The palm of a left display hand fills a size 8 cotton glove, 80 mm across the knuckles and 0.6 thick. Ring and little finger stay still; thumb, index and middle finger are separate links that curl 40° from straight.

Axes: X to the thumb, Y to the palm side, Z up.
- Wrist joint: centre (-1.6, -2.6, 178), leaning 10° toward +Y. The forearm's oval spigot, 43.4 × 29.4 mm and 11 long, is glued in.
- Hinge pins, 3 × 14 mm slotted spring pins: middle finger at (18.4, 10, 310.9), index at (40.2, 12.8, 310.8), both on the line that joins them; thumb at (62, 25.8, 275.2), along (0.48, 0.75, -0.47).
- Each link has a tongue 6 wide, with an end radius of 3.5 round the pin. Its shoulders start from the pin's axis: square to the finger at the back, and sloped 20° toward the tip at the front.

Pressing a fingertip puts up to 310 N on a pin. The hand is used indoors. Ten a year.

The hand's form has undercuts everywhere and is needed ten times a year, so it is sintered in PA12 and painted. The outside lies 0.6 mm within the glove's outer form, so the cloth fits without folds. Ring and little finger are part of the piece, which saves their joints.

Each moving digit starts from a fork with a 7 mm slot, 0.5 mm clear on both sides of the tongue. The fork's shoulders are stops: the back faces meet when the finger is straight, and the sloped front faces when it has curled 40°. The pin's friction holds it between.

Pin holes are printed at 2.9 mm and drilled to size. Index and middle finger share one line, so one drilling serves both. With 3.5 mm of pin in each cheek, 310 N bears with about 15 MPa.

The palm is hollow, with 3 mm walls. Its socket, 44 × 30 mm and 12 deep, opens into the hollow and lets the powder out.

CAD program (CadQuery, mm):

```python
"""Palm. Hollow palm with ring and little finger, and the forks of thumb, index and middle finger."""

import math
from itertools import accumulate
import cadquery as cq
from cadquery import Vector

LEAN = 10  # the hand leans with the taper of the forearm
ARM = [
    (0, -1, -2, 64, 60, 2.1, 0),  # rim of the foot
    (6, -1, -2, 59, 53, 2.1, 0),
    (14, -1, -2, 50, 43, 2.1, 0),
    (24, -1, -2, 45, 39, 2.1, 0),
    (35, -1.5, -2, 42, 37, 2.1, 0),
    (50, -2, -3, 41, 35.5, 2.1, 0),
    (72, -2, -4, 40.5, 33.5, 2.1, 2),
    (100, -2, -5, 37, 31.5, 2.2, 6),
    (127, -2, -6, 34, 28.8, 2.3, LEAN),
    (153, -2, -4, 31.5, 24.5, 2.3, LEAN),
    (168, -2, -3, 29, 21.5, 2.3, LEAN),
    (181, -1.5, -2.5, 28.5, 21, 2.3, LEAN),
    (192, -1, -2, 30, 21, 2.4, LEAN),
    (204, 1.5, 0, 33.5, 20, 2.4, LEAN),
    (222, 4, 2, 37.5, 19, 2.4, LEAN),
    (241, 5, 4, 37.5, 18, 2.5, LEAN),
    (263, 6, 6.5, 37.5, 16.5, 2.7, LEAN),
    (281, 8, 9, 37.5, 14.5, 3, LEAN),
    (293, 9, 11, 38.5, 13, 3.2, LEAN),
    (302, 10, 13, 39, 12, 3.4, LEAN),
]
ARM_WALL, PALM_HOLLOW = 3, 272
WRIST_Z, SPIGOT, SPIGOT_L = 178, (22, 15), 12  # the hand is glued onto an oval spigot under the cuff
DIGITS = {
    "little": [(301, -21, 16, 8.5, 10), (318, -23.5, 19.5, 8.5, 9), (337, -25.5, 25, 8, 9), (354, -27.5, 31, 8, 8.5), (360, -28, 34, 8, 8)],
    "ring": [(302, -2.5, 12.5, 9.5, 11), (321, -3, 17, 10, 11), (344, -3, 25, 10, 10), (366, -4.5, 33, 8.5, 8.5), (383, -7, 40, 7, 7)],
    "middle": [(302, 17.5, 12, 10, 11), (319, 19.5, 16, 9.5, 10), (341, 22, 24.5, 9.5, 9.5), (361, 25, 34.5, 9.5, 9.5), (379, 27.5, 43.5, 8.5, 8), (389.5, 29, 50.5, 7.5, 6.5)],
    "index": [(302, 38, 13.5, 10, 11), (319, 42.5, 20.5, 9.5, 10), (338, 46.5, 33, 9.5, 9), (357, 49, 46, 8.5, 7.5), (369, 49.5, 55, 7.5, 6.5)],
    "thumb": [(196, 12, 1, 10, 11), (214, 21.5, 7, 14, 18), (232, 31, 13, 16, 22), (251, 42, 18, 15.5, 20), (268, 53.5, 26, 12.5, 14), (282, 60, 31, 11, 11),
              (294, 62.5, 34, 10.5, 10), (307, 65, 37.5, 8.5, 7.5), (318, 67, 40.5, 6.5, 5), (325.5, 68, 42.5, 6, 4.5)],
}
FINGERS = ("little", "ring", "middle", "index")
SENSED = ("middle", "index", "thumb")
THUMB_ACROSS = (0.6, 0.8, 0)
FULL, DOME = 2.4, 9  # fullness of a digit, length of its round tip
VALLEY, WEB = 24, 7  # length and sharpness of the valleys between the knuckles
ROUND = 96  # points round a section of the arm
CLOTH = 0.6
HINGES = {"middle": (310, 343), "index": (310, 339), "thumb": (276, 295)}  # heights of knuckle and middle joint
CURL = (40, 50)  # their ranges in degrees
PIN_DEEP = (6, 5.5)  # the pins under the digit's back
BARREL_R, TONGUE_W, HINGE_PLAY = 3.5, 6, 0.5
PIN_HOLE = 2.9  # as printed; it is drilled out to the pin's size


def between(rows, z):
    """The row at z, on curves that pass through the given rows and never overshoot them."""
    k = min(max(sum(r[0] <= z for r in rows) - 1, 0), len(rows) - 2)
    rate = lambda j: [(v - u) / (rows[j + 1][0] - rows[j][0]) for u, v in zip(rows[j], rows[j + 1])]
    slope = lambda j: [2 * p * q / (p + q) if p * q > 0 else 0 for p, q in zip(rate(max(j - 1, 0)), rate(min(j, len(rows) - 2)))]
    h = rows[k + 1][0] - rows[k][0]
    t = (z - rows[k][0]) / h
    if not 0 <= t <= 1:
        return [u + (v - u) * t for u, v in zip(rows[k], rows[k + 1])]
    return [(1 + 2 * t) * (1 - t) ** 2 * u + t * (1 - t) ** 2 * h * p + t * t * (3 - 2 * t) * v + t * t * (t - 1) * h * q
            for u, v, p, q in zip(rows[k], rows[k + 1], slope(k), slope(k + 1))]


def steps(first, last, count):
    return [first + (last - first) * k / count for k in range(count + 1)]


def ease(t):
    t = min(max(t, 0), 1)
    return t * t * (3 - 2 * t)


def oval(a, b, full, angle):
    """A point of an oval of half sizes a and b; full is 2 for an ellipse, more for a squarer one."""
    c, s = math.cos(math.radians(angle)), math.sin(math.radians(angle))
    r = (abs(c) ** full + abs(s) ** full) ** (-1 / full)
    return Vector(a * r * c, b * r * s)


def oval_line(a, b, full):
    """Evenly spaced points round an oval."""
    fine = [oval(a, b, full, 2 * k) for k in range(181)]
    run = [0, *accumulate((q - p).Length for p, q in zip(fine, fine[1:]))]
    rows = [(s, p.x, p.y) for s, p in zip(run, fine)]
    return [Vector(*between(rows, s)[1:]) for s in steps(0, run[-1], ROUND)[:-1]]


def offset_plane(plane, distance):
    return cq.Plane(plane.origin + plane.zDir * distance, plane.xDir, plane.zDir)


def section_wire(plane, line):
    """A back half and a palm half, which meet at the side seams."""
    points, half = [plane.toWorldCoords(p) for p in line + line[:2]], ROUND // 2
    way = lambda k: (points[k + 1] - points[(k - 1) % ROUND]) * 0.5
    return cq.Wire.assembleEdges([
        cq.Edge.makeSpline(points[k:k + half + 1], tangents=[way(k), way(k + half)], parameters=list(range(half + 1)), scale=False)
        for k in (0, half)
    ])


def arm_plane(z):
    _, x, y, _, _, _, lean = between(ARM, z)
    return cq.Plane((x, y, z), (1, 0, 0), (0, math.sin(math.radians(lean)), math.cos(math.radians(lean))))


KNUCKLES = arm_plane(ARM[-1][0])
WRIST = arm_plane(WRIST_Z)


def spine(name, z):
    return Vector(*between(DIGITS[name], z)[1:3], z)


def digit_plane(name, z):
    """Across a digit at height z: X runs across it, Y to its palm side, Z to its tip. A finger starts in the plane of the knuckles."""
    origin, way = spine(name, z), (spine(name, z + 8) - spine(name, z - 8)).normalized()
    if name in FINGERS:
        base = spine(name, DIGITS[name][0][0])
        near = 1 - ease((z - base.z) / VALLEY)
        origin = origin - KNUCKLES.zDir * (KNUCKLES.toLocalCoords(base).z * near)
        way = (way + (KNUCKLES.zDir - way) * near).normalized()
    across = Vector(*(THUMB_ACROSS if name == "thumb" else (1, 0, 0)))
    return cq.Plane(origin, across - way * across.dot(way), way)


def digit_skin(name, inset):
    """What lies inset under a digit's outside: a back panel, two gussets and a palm panel."""
    rows = DIGITS[name]
    base, dome, tip = rows[0][0], rows[-1][0] - DOME, rows[-1][0] - inset
    stations = [(z, 1) for z in steps(base, dome, round((dome - base) / 3.5))]
    stations += [(dome + (tip - dome) * math.sin(math.radians(t)), math.cos(math.radians(t))) for t in (18, 36, 52, 67, 80)]
    sections = []
    for z, size in stations:
        a, b = (v - inset for v in between(rows, z)[3:])
        free = ease((z - base) / VALLEY * 2)
        plane = offset_plane(digit_plane(name, z), -inset * (1 - free))
        point = lambda t: plane.toWorldCoords(oval(a * size, b * size, FULL, t) - Vector(0, 0.4 * b * (1 - size)))
        sections.append(cq.Wire.assembleEdges([
            cq.Edge.makeSpline([point(t + 15 * k) for k in range(7)], parameters=list(range(7))) for t in range(45, 360, 90)
        ]))
    return cq.Workplane(obj=cq.Solid.makeLoft(sections))


def drawn_in(line, plane, drop, inset):
    """The line, drawn in round the bones of the four fingers at drop below their roots."""
    bones = []
    for name in FINGERS:
        z = DIGITS[name][0][0] - drop
        centre = plane.toLocalCoords(digit_plane(name, z).origin)
        bones.append((centre.x, centre.y, *(v - inset + 0.15 for v in between(DIGITS[name], z)[3:])))
    inside = lambda p: sum(math.exp(WEB * (1 - (abs((p.x - x) / a) ** FULL + abs((p.y - y) / b) ** FULL) ** (1 / FULL))) for x, y, a, b in bones) > 1
    for p in line:
        core, reach = Vector(*between(bones, min(max(p.x, bones[0][0]), bones[-1][0]))[:2]), 0
        for k in range(14):
            reach += 2 ** -k * inside(core + (p - core) * (reach + 2 ** -k))
        yield core + (p - core) * reach


def arm_skin(inset):
    """Foot, forearm and palm as one body, which rises into the four knuckles."""
    top, sections = ARM[-1][0], []
    for z in [*steps(0, 30, 6)[:-1], *steps(30, top - VALLEY, 28)[:-1], *steps(top - VALLEY, top, 5)]:
        a, b, full = between(ARM, z)[3:6]
        line, plane, near = oval_line(a - inset, b - inset, full), arm_plane(z), 1 - ease((top - z) / VALLEY)
        if near:
            line = [p + (q - p) * near for p, q in zip(line, drawn_in(line, plane, top - z, inset))]
        sections.append(section_wire(offset_plane(plane, -inset * near), line))
    return cq.Workplane(obj=cq.Solid.makeLoft(sections))


def arm_oval(plane, grow):
    """The arm's section, grown all round."""
    a, b, full = between(ARM, plane.origin.z)[3:6]
    return section_wire(plane, oval_line(a + grow, b + grow, full))


def pin_plane(name, k):
    """Across a digit at hinge k, with its origin PIN_DEEP under the back."""
    plane, b = digit_plane(name, HINGES[name][k]), between(DIGITS[name], HINGES[name][k])[4]
    return cq.Plane(plane.origin - plane.yDir * (b - CLOTH - PIN_DEEP[k]), plane.xDir, plane.zDir)


def hinge_plane(name, k):
    """Hinge k of a digit turns about X. The knuckles of index and middle finger lie on one line."""
    plane = pin_plane(name, k)
    if name == "thumb" or k:
        return plane
    line = (pin_plane("index", 0).origin - pin_plane("middle", 0).origin).normalized()
    return cq.Plane(plane.origin, line, plane.zDir - line * plane.zDir.dot(line))


def hinge_cut(name, k):
    """What is cut from a digit to leave the fork of hinge k. Backs meet when it is straight, fronts when it is curled."""
    plane, far = hinge_plane(name, k), 150
    side = cq.Plane(plane.origin, plane.yDir, plane.xDir)
    slope = -math.tan(math.radians(CURL[k] / 2))
    barrel = cq.Workplane(side).circle(BARREL_R).extrude(far, both=True)
    gap = cq.Workplane(side).circle(BARREL_R + HINGE_PLAY).extrude(TONGUE_W / 2 + HINGE_PLAY, both=True)
    pin = cq.Workplane(side).circle(PIN_HOLE / 2).extrude(far, both=True)
    return (
        cq.Workplane(side)
        .polyline([(0, 0), (far, far * slope), (far, far), (-far, far), (-far, 0)])
        .close()
        .extrude(far, both=True)
        .cut(barrel)
        .union(gap)
        .union(pin)
    )


def arm_room(first, last):
    sections = [arm_oval(arm_plane(z), -CLOTH - ARM_WALL) for z in steps(first, last, round((last - first) / 6))]
    return cq.Workplane(obj=cq.Solid.makeLoft(sections))


forks = [digit_skin(name, CLOTH).cut(hinge_cut(name, 0)) for name in SENSED]
palm = arm_skin(CLOTH).intersect(cq.Workplane(WRIST).rect(300, 300).extrude(300))
for part in (digit_skin("little", CLOTH), digit_skin("ring", CLOTH), *forks):
    palm = palm.union(part)
palm = palm.cut(arm_room(WRIST_Z + SPIGOT_L - 1, PALM_HOLLOW))
palm = palm.cut(cq.Workplane(WRIST).ellipse(*SPIGOT).extrude(SPIGOT_L))

result = palm
```
